This part carries the left wheels of a pool robot. Origin: front axle at the chassis's flat side; x outward, y rearward, z up.

- Wheels turn on it at y 0 and 184.5, z 0. Their bores taper from 24.9 mm at x 20.2 to 24.3 at x 49.5. Their gears are 147 mm across, x 22 to 30. A retainer at x 49.8 keeps each wheel on, with an ST4.2 screw on the axle and a 3 mm peg 7 mm behind it.
- An 8 mm drive shaft passes clear at y 92.25, z 0. Its pinion's hub, 14 mm across, starts at x 9, and the teeth, 43.5 mm across, at x 21.2.
- A gear guard is screwed on with ST2.9 screws at y 92.25, z ±26, x 29.4.
- Roller bush: 22 mm, 11 long, at y −38, z −31.7.
- Chassis bosses, 8.6 mm across and 11 high, for ST4.2 screws, at (y, z) 34, −37; 44, 15; 140, 15; 158, −45; 218, −19.
- Shell tabs, clamped at x 8.75 by ST4.2 screws: y 150 and 195, z 54. The shell's fender comes down to z 60 ahead of the front gear and behind the rear one; between the axles it ends at z 77. Its lip, at x 26.5 to 29, curves at radius 77 about y 3 and 184.5, z 0.
- Lid pin: 4 mm, pointing inward, y 245, z 26. The lid's side lies at about x −9, and its back curves at radius 215 about y 69.3, z −80.2.
- Worst load: 120 N on one wheel, at x 48.5.
- Sandy pool water; 20,000 a year.

So many seats have to keep their distance from each other that I put them all in one ABS moulding.

Two shallow drums stand round the wheels' gears to keep stones out. The rim of the drums and of the pinion's room runs out to x 29, over all but the last 1 mm of the teeth: if it ended at x 26, the outer 4 mm would lie bare and could carry grit into the pinion. It clears the fender by 0.7 mm and the guard by 0.4. Only above z 59 ahead of the front axle does it stop at x 26, 0.5 mm behind the fender's lip, because it would cut up to 1.1 mm into the lip; there the lip covers the teeth. At the mouth they clear the teeth by about 1.3 mm. The floor is 3 mm, or 2.2 above z 33, where it steps out to x 9 for the shell; the walls are 2.2, thinned to 1.4 over the teeth.

The stub axles are part of the moulding. They taper from 24.6 mm, leaving 0.3 mm in the wheels' bores. A solid stub would sink, so each is a tube with a wall of about 2.5 mm and a pillar for a screw in its end. With 120 N on one wheel the lever to the stub's shoulder is 28.5 mm: 3,420 N mm on 870 mm³ is 4 MPa. Five ribs, 2 mm thick, spread that from each shoulder to the drum.

The screw seats are cups that slip over the chassis's bosses, so the bosses can take shear off the screws. The drive shaft has a 10 mm hole and touches nothing.

The part in CadQuery (millimetres):

```python
"""Left housing. x runs from the robot's centre plane and z from the floor, so the brief's origin lies at x 138, y 0, z 81."""

from math import asin, cos, degrees, radians, sin, tan
import cadquery as cq

SIDES = (1, -1)
WALL = 2.5
DRAFT = 1
LEAST_DRAFT = 0.6
GAP = 0.4  # between covers
PIN_PRESS = 0.06
LUG = 3  # width and length of the lug that keys the roller bush
BIG_PILOT, BIG_HOLE, BIG_BOSS = 3.3, 4.6, 8.6
SMALL_PILOT = 2.3
SMALL_BOSS = 6.4
MODULE = 1.5
WHEEL_TEETH, PINION_TEETH = 96, 27
RING_TEETH, ROLLER_TEETH = 88, 22
GEAR_X = 160
WHEELBASE = MODULE * (WHEEL_TEETH + PINION_TEETH)
DRIVE_Y = WHEELBASE / 2
AXLES = (0, WHEELBASE)
AXLE_Z = 81
TYRE_X = 170.5
HUB_TOP = 17
STUB_D = 24.6
STUB_SHOULDER_D = 32
BUSH_FLANGE = 1.8
ROLLER_R = 50
FIN_SWEEP = 0.7  # how far the roller's fins, as moulded, reach below the floor
JOURNAL_D = 18
JOURNAL_END = 151
ROLLER_OFFSET = MODULE * (RING_TEETH - ROLLER_TEETH) / 2
ROLLER_Z = ROLLER_R - FIN_SWEEP
ROLLER_ANGLE = 180 + degrees(asin((AXLE_Z - ROLLER_Z) / ROLLER_OFFSET))
ROLLER_Y = ROLLER_OFFSET * cos(radians(ROLLER_ANGLE))
ROOF_START = (0, 227.5)
ROOF_ARCS = ((640, 3, 14), (215, 14, 75))  # radius, slope from, slope to
FENDER_END_Z = 141
DECK_X = 130
REAR_TAB_Y, REAR_SCREW_Z = (150, 195), 135
HINGE = (245, 107)
HINGE_PIN = 4
HOUSING_X = 138
HOUSING_STEP_X = 147
HOUSING_RIM_X = 167  # the wheels' teeth end at 168
RIM_NOTCH_X, RIM_NOTCH_Z = 164, 140  # ahead of the front axle and above this z, the rim stops behind the fender's lip
HOUSING_WALL = 2.2
HOUSING_FLOOR = 3
DRUM_R = 76.2
DRUM_LIP = 1.4  # the wall over the wheel's teeth
STUB_RIBS = ((45, 90, 135, 180, 270), (0, 50, 100, 210, 270))  # their angles round each axle
GUARD_Z = (51, 111)
GUARD_X = (167.4, 169.4)
GUARD_SCREW = 26  # above and below the pinion
STEP_Z = 111
DRUM_SEAMS, DRUM_SEAM = ((0, 180), (1, 147)), 0.6  # fine lines across the drums: which drum and at what angle; their width
HOUSING_SCREWS = ((34, 44), (44, 96), (140, 96), (158, 36), (218, 62))
HOUSING_BOSS_X = 149
REAR_WALL_Y = 237
DRIVE_SHAFT = 8


def polar(centre, r, angle):
    return centre[0] + r * cos(radians(angle)), centre[1] + r * sin(radians(angle))


def lean(length, angle=DRAFT):
    return abs(length) * tan(radians(angle))


def both(x):
    return -x, x


def grown(span, by):
    return span[0] - by, span[1] + by


def boss(at, d, x0, x1, draft=DRAFT, lead=0):
    """A round feature at (y, z), d across at x0, that narrows by its draft on the way to x1; lead chamfers a bore's mouth."""
    base, way, length = cq.Vector(x0, *at), cq.Vector(x1 - x0, 0, 0), abs(x1 - x0)
    if draft:
        body = cq.Solid.makeCone(d / 2, d / 2 - lean(length, draft), length, base, way)
    else:
        body = cq.Solid.makeCylinder(d / 2, length, base, way)
    body = cq.Workplane(obj=body)
    if lead:
        body = body.union(cq.Workplane(obj=cq.Solid.makeCone(d / 2 + lead, d / 2 - lead, 2 * lead, base, way)))
    return body


def pilot(at, d, mouth, floor):
    """The drafted hole for a thread-forming screw, from its mouth to its floor; d across at half depth."""
    return boss(at, d + lean(floor - mouth, LEAST_DRAFT), mouth, floor, LEAST_DRAFT)


def pad(y, z, x0, x1, draft=DRAFT, at=(0, 0), angle=0):
    """A block over the spans y and z at x0 that narrows by its draft on the way to x1, turned by an angle and set at (y, z)."""
    if draft < 0:  # drawn from its wide end
        by = lean(x1 - x0, -draft)
        return pad(grown(y, by), grown(z, by), x1, x0, -draft, at, angle)
    plane = cq.Plane(origin=(x0, sum(y) / 2, sum(z) / 2), xDir=(0, 1, 0), normal=(x1 - x0, 0, 0))
    block = cq.Workplane(plane).rect(y[1] - y[0], z[1] - z[0]).extrude(abs(x1 - x0), taper=draft)
    return block.rotate((0, 0, 0), (1, 0, 0), angle).translate((0, *at))


def roof_arcs(depth):
    """Centre, radius and slopes of the arcs that lie at a depth under the roof line."""
    point, arcs = ROOF_START, []
    for r, start, end in ROOF_ARCS:
        centre = polar(point, r, 270 - start)
        point = polar(centre, r, 90 - end)
        arcs.append((centre, r - depth, start if arcs else -start, end))
    return arcs


def roof_z(y, depth=0):
    (cy, cz), r = next(arc[:2] for arc in roof_arcs(depth) if y < polar(arc[0], arc[1], 90 - arc[3])[0])
    return cz + (r**2 - (y - cy) ** 2) ** 0.5


def housing_form(depth, draft=DRAFT):
    """Both drums and the pinion's room between them as one solid, at a depth under their surface."""
    base, mouth = HOUSING_X + depth * HOUSING_FLOOR / HOUSING_WALL, HOUSING_RIM_X + depth
    form = pad(AXLES, grown(GUARD_Z, -depth), mouth, base, draft)
    for y in AXLES:
        form = form.union(boss((y, AXLE_Z), 2 * (DRUM_R - depth), mouth, base, draft))
    step = (
        cq.Workplane("XZ")
        .polyline([
            (HOUSING_X - 1, STEP_Z + 0.5 - depth),
            (HOUSING_STEP_X + depth, STEP_Z + 3 - depth),
            (HOUSING_STEP_X + depth, 170),
            (HOUSING_X - 1, 170),
        ])
        .close()
        .extrude(300, both=True)
    )
    return form.cut(step)


def waist(x0, x1):
    """The outline of the web between the drums."""
    return pad(grown(AXLES, -20), (STEP_Z - 1, AXLE_Z + DRUM_R - 0.4), x0, x1, draft=0)


floor = HOUSING_X + HOUSING_FLOOR
shoulder, stub_end = GEAR_X - BUSH_FLANGE - 0.2, TYRE_X + HUB_TOP + 0.3

# closes the gap beside the lid
centre, r = roof_arcs(0)[-1][:2]
tail_rib = (
    boss(centre, 2 * r, HOUSING_STEP_X + 1, DECK_X - 0.6, LEAST_DRAFT)
    .cut(boss(centre, 2 * (r - WALL), HOUSING_STEP_X + 1, DECK_X - 0.6, -LEAST_DRAFT))
    .intersect(pad((200, 280), (HINGE[1], FENDER_END_Z - GAP), HOUSING_STEP_X + 1, DECK_X - 0.6))
    .union(boss(HINGE, 13, HOUSING_STEP_X + 1, DECK_X - 1.2))
    .union(pad((REAR_WALL_Y + 0.2, REAR_WALL_Y + 2.6), (HINGE[1], roof_z(REAR_WALL_Y + 1.4, WALL / 2) - 0.8),
               HOUSING_STEP_X + 1, DECK_X - 0.6, LEAST_DRAFT))
)

# beside the web the draft runs the other way
flanks = housing_form(0, -LEAST_DRAFT).intersect(waist(HOUSING_STEP_X, HOUSING_RIM_X))

housing = (
    housing_form(0)
    .union(waist(HOUSING_STEP_X, HOUSING_STEP_X + HOUSING_WALL))
    .union(flanks)
    .union(tail_rib)
    .cut(housing_form(HOUSING_WALL))
)

# ribs: they carry the stub axles
rib_room = housing_form(HOUSING_WALL / 2)
for y, angles in zip(AXLES, STUB_RIBS):
    for angle in angles:
        rib = pad((STUB_SHOULDER_D / 2 - 1, DRUM_R), both(1), floor, GEAR_X - 5, at=(y, AXLE_Z), angle=angle)
        housing = housing.union(rib.intersect(rib_room))

for drum, angle in DRUM_SEAMS:
    housing = housing.cut(pad((DRUM_R - 0.6, DRUM_R + 1), both(DRUM_SEAM / 2), HOUSING_RIM_X, HOUSING_X, draft=0,
                              at=(AXLES[drum], AXLE_Z), angle=angle))

# room for the fender's lip
housing = housing.cut(pad((-DRUM_R - 1, 0), (RIM_NOTCH_Z, 170), RIM_NOTCH_X, HOUSING_RIM_X + 1, draft=0))

for y in AXLES:
    axle = (y, AXLE_Z)
    stub = boss(axle, STUB_D, shoulder, stub_end, LEAST_DRAFT).faces(">X").edges().chamfer(0.6)
    core = (
        cq.Workplane("XY", origin=(0, y, AXLE_Z))
        .polyline([
            (HOUSING_X, 0),
            (HOUSING_X, STUB_SHOULDER_D / 2 - 2),
            (shoulder - WALL, STUB_SHOULDER_D / 2 - WALL),
            (shoulder - WALL, STUB_D / 2 - WALL),
            (stub_end - WALL, STUB_D / 2 - 2.9),
            (stub_end - WALL, BIG_BOSS / 2),
            (stub_end - 15, BIG_BOSS / 2 - 0.3),
            (stub_end - 15, 0),
        ])
        .close()
        .revolve(360, (0, 0, 0), (1, 0, 0))
    )
    housing = (
        housing.cut(boss(axle, 2 * (DRUM_R - DRUM_LIP), HOUSING_RIM_X, GEAR_X - 1.5))
        .union(boss(axle, STUB_SHOULDER_D, shoulder, floor, -DRAFT))
        .union(stub)
        .cut(core)
        .cut(pilot(axle, BIG_PILOT, stub_end, stub_end - 13))
        .cut(boss((y + 7, AXLE_Z), 3.2, stub_end, stub_end - WALL, 0))  # takes the retainer's peg
    )

for screw in HOUSING_SCREWS:
    housing = (
        housing.union(boss(screw, BIG_BOSS + 5, HOUSING_BOSS_X + WALL, floor, -DRAFT))
        .cut(boss(screw, BIG_BOSS, HOUSING_BOSS_X, HOUSING_X, -1.5))
        .cut(boss(screw, BIG_HOLE, HOUSING_BOSS_X, HOUSING_RIM_X, 0))
    )

for y in REAR_TAB_Y:
    screw = (y, REAR_SCREW_Z)
    housing = (
        housing.union(boss(screw, BIG_BOSS + 2, HOUSING_STEP_X + 1, HOUSING_STEP_X - 0.25))
        .cut(boss(screw, BIG_HOLE, HOUSING_STEP_X - 1, HOUSING_STEP_X + 4, 0))
    )

roller = (ROLLER_Y, ROLLER_Z)
housing = (
    housing.union(boss(roller, JOURNAL_D + 10, JOURNAL_END - 2, floor, -DRAFT))
    .cut(boss(roller, JOURNAL_D + 4, HOUSING_X, JOURNAL_END - 2, LEAST_DRAFT, lead=0.5))
    .cut(pad((JOURNAL_D / 2, JOURNAL_D / 2 + 3.8), both(LUG / 2 + 0.1), HOUSING_X, HOUSING_X + LUG + 0.2, at=roller))
)

# the drive shaft passes clear: it runs in its gearhead alone
housing = housing.cut(boss((DRIVE_Y, AXLE_Z), DRIVE_SHAFT + 2, HOUSING_X, floor, 0, lead=0.5))

for s in SIDES:
    screw = (DRIVE_Y, AXLE_Z + s * GUARD_SCREW)
    housing = (
        housing.union(boss(screw, SMALL_BOSS, GUARD_X[0], floor, -LEAST_DRAFT))
        .cut(pilot(screw, SMALL_PILOT, GUARD_X[0], GUARD_X[0] - 10))
        .cut(boss(screw, 3.6, HOUSING_X, GUARD_X[0] - 10, LEAST_DRAFT))
    )

housing = (
    housing.union(boss(HINGE, 9, HOUSING_X + 1, HOUSING_STEP_X + 1))
    .cut(boss(HINGE, HINGE_PIN - PIN_PRESS, HOUSING_STEP_X + 1, DECK_X - 2, 0, lead=0.4))
)

result = housing
```
